A motor's frame has to be earthed through its power plug, by a tab that connects before the live ones. With the centre of an M3 screw on the floor of a frame pocket as zero, the pocket is a slot 6.2 mm wide and 0.8 mm deep, with its end centres at (0, 0) and (0, -4.2) mm. The plug needs a tab 1.2 mm wide along y and 0.6 mm thick, centred at (0.35, -4.2) and upright. The live tabs end 6.5 mm above the pocket's floor. A plastic socket with a 0.7 x 1.3 mm slot is lowered over the tab later. In a fault the contact carries at least the drive's 16.9 A until it trips. Yearly demand is 40,000.

One strip from plug to frame leaves no joint to work loose except the screw. Brass C260, 0.6 mm thick to suit the plug, is blanked with its eye in one stroke, bent once and gold plated.

The eye is 6.1 mm across with a 3.2 mm hole. In the 6.2 mm pocket it can hardly turn when the screw is tightened, so the tab stays in line with the socket's slot.

The tab rises to 7.5 mm, 1 mm above the live ones, so it makes first and breaks last. Its end is pointed by 0.3 mm to find the slot and the plug. The bend has an inside radius equal to the thickness, and a 0.8 mm gap parts the tab's root from the eye, so that bending does not distort the clamped face. The arm round that gap is 1.8 mm wide. The tab itself is the smallest section, 0.72 mm², or 23 A/mm² at 16.9 A, which is harmless for a short fault.

The model, in CadQuery:

```python
"""Earth contact. One piece from the plug to an eye under a screw of its own in the frame.

z = 0 is the pocket's floor. x and y start at the middle of the row of four tabs, so the screw's centre is at (-5, 4.2).
"""

import cadquery as cq

CONTACT_PITCH = 3.1
TAB_W, TAB_T, TAB_POINT, TAB_BEND_R = 1.2, 0.6, 0.3, 0.6  # contacts for 1.2 x 0.6 receptacles
EARTH_TOP = 6.7
EARTH_X = -5
EARTH_Y = 4.2
EYE_D = 6.1
EYE_HOLE = 3.2
EARTH_SINK = 0.8


def shape(*corners):
    """A flat outline through corners (x, y) or (x, y, radius)."""
    points = [c[:2] for c in corners]
    flat = cq.Sketch().polygon(points + points[:1])
    for x, y, radius in (c for c in corners if len(c) == 3):
        flat = flat.reset().vertices(cq.selectors.NearestToPointSelector((x, y, 0))).fillet(radius)
    return flat.reset()


CONTACT_XS = [(1.5 - k) * CONTACT_PITCH for k in range(4)]      # U, V, W, earth


def tab_point(end):
    """The pointed end of a tab that runs along y, from its right edge to its left."""
    x = TAB_W / 2
    return [(x, end - 2 * TAB_POINT), (x - TAB_POINT, end), (TAB_POINT - x, end), (-x, end - 2 * TAB_POINT)]


BEND_X, BEND_Z = CONTACT_XS[3] - TAB_T / 2 - TAB_BEND_R, TAB_T + TAB_BEND_R        # the axis of the earth contact's bend


def earth_outline(*tab):
    """The earth contact's eye and arm, with the two corners at its tab's root, from low y to high."""
    left, right, front, back = EARTH_X - EYE_D / 2, EARTH_X + EYE_D / 2, EARTH_Y + EYE_D / 2, TAB_W / 2 + 0.8
    r, relief = EYE_D / 2 - 0.05, BEND_X - 0.7
    return shape((left, front, r), (left, -TAB_W / 2, 0.6), *tab, (relief, TAB_W / 2, 0.3), (relief, back, 0.3), (right, back, 2.4), (right, front, r))


x = TAB_W / 2
eye = earth_outline((BEND_X, -x), (BEND_X, x)).push([(EARTH_X, EARTH_Y)]).circle(EYE_HOLE / 2, mode="s").reset()
bend = (
    cq.Workplane("YZ", origin=(BEND_X, 0, BEND_Z))
    .moveTo(0, TAB_T / 2 - BEND_Z)
    .rect(TAB_W, TAB_T)
    .revolve(90, (0, 0), (-1, 0))
)
tab = (
    cq.Workplane("YZ", origin=(BEND_X + TAB_BEND_R, 0, 0))
    .polyline([(-x, BEND_Z), (x, BEND_Z), *tab_point(EARTH_TOP + EARTH_SINK)])
    .close()
    .extrude(TAB_T)
)
contact = cq.Workplane("XY").placeSketch(eye).extrude(TAB_T).union(bend).union(tab)

result = contact
```
